An outrunner motor with its propeller, 70 g in all, hangs behind a foam drone on this upright wall, which passes about 7 N of thrust, 0.15 N m of torque and a 14 N landing jolt, 20 mm out, into two flat plates. Heights are from the thrust line. The motor's bought cross is 3 mm thick and has four 3.4 mm holes on a 17 mm radius, on the diagonals; the plates are 3 mm thick, with their undersides 4 and 18 mm below the line, and each grips the wall's sides with two prongs whose outer faces are 41 mm apart and inner faces 35.3 mm. On the upper plate stand two 3 mm braces, outer faces also 41 mm apart, with keys that pass the wall up to 6 mm above the line. Build 100 a year.

I want wood screws to hold here without nuts, since the lower two end between the plates, out of reach once the mount is glued. That calls for thick plywood: 6.5 mm birch. A 9.5 mm tapping screw through the 3 mm cross then uses the whole thickness and doesn't come out in front. The jolt makes 0.28 N m, which over 24 mm between screw rows is about 6 N of pull on each upper screw.

The outline is 41 mm wide and runs from 18 mm below the thrust line to 17 above. That leaves about 4 mm of wood or more beyond each pilot hole, which is 2 mm in diameter.

The sides are notched by 3 mm where the prongs and keys pass. The upper notches are 10.3 mm high and take plate and brace together; the lower ones are open at the bottom corners. The outline is laser-cut and the pilots are drilled. A 10 mm hole sits on the thrust line.

CAD program (CadQuery, mm):

```python
"""Firewall. Origin on the thrust line, on the face toward the motor."""

import cadquery as cq

THRUST_Z = 25
PLY, WALL_T = 3, 6.5
WALL_W = 41
WALL_Z = (7, 42)
WALL_HOLE, WALL_PILOT, NOTCH_W = 10, 2, 3
SEAT_Z = (10, 21)  # the foam tongue between the two plates
GUSSET_KEY = 7
TAB_PLAY = 0.3
CROSS_R = 17

low, high = (z - THRUST_Z for z in WALL_Z)
wall = (
    cq.Workplane("XY")
    .center(0, (low + high) / 2)
    .rect(WALL_W, high - low)
    .extrude(-WALL_T)
)

for bottom, top in ((SEAT_Z[0] - 2 * PLY, SEAT_Z[0]), (SEAT_Z[1], SEAT_Z[1] + PLY + GUSSET_KEY + TAB_PLAY)):
    notches = (
        cq.Workplane("XY")
        .center(0, (bottom + top) / 2 - THRUST_Z)
        .rarray(WALL_W, 1, 2, 1)
        .rect(2 * NOTCH_W, top - bottom)
        .extrude(-WALL_T)
    )
    wall = wall.cut(notches)

holes = (
    cq.Workplane("XY")
    .circle(WALL_HOLE / 2)
    .polarArray(CROSS_R, 45, 360, 4)
    .circle(WALL_PILOT / 2)
    .extrude(-WALL_T)
)

result = wall.cut(holes)
```
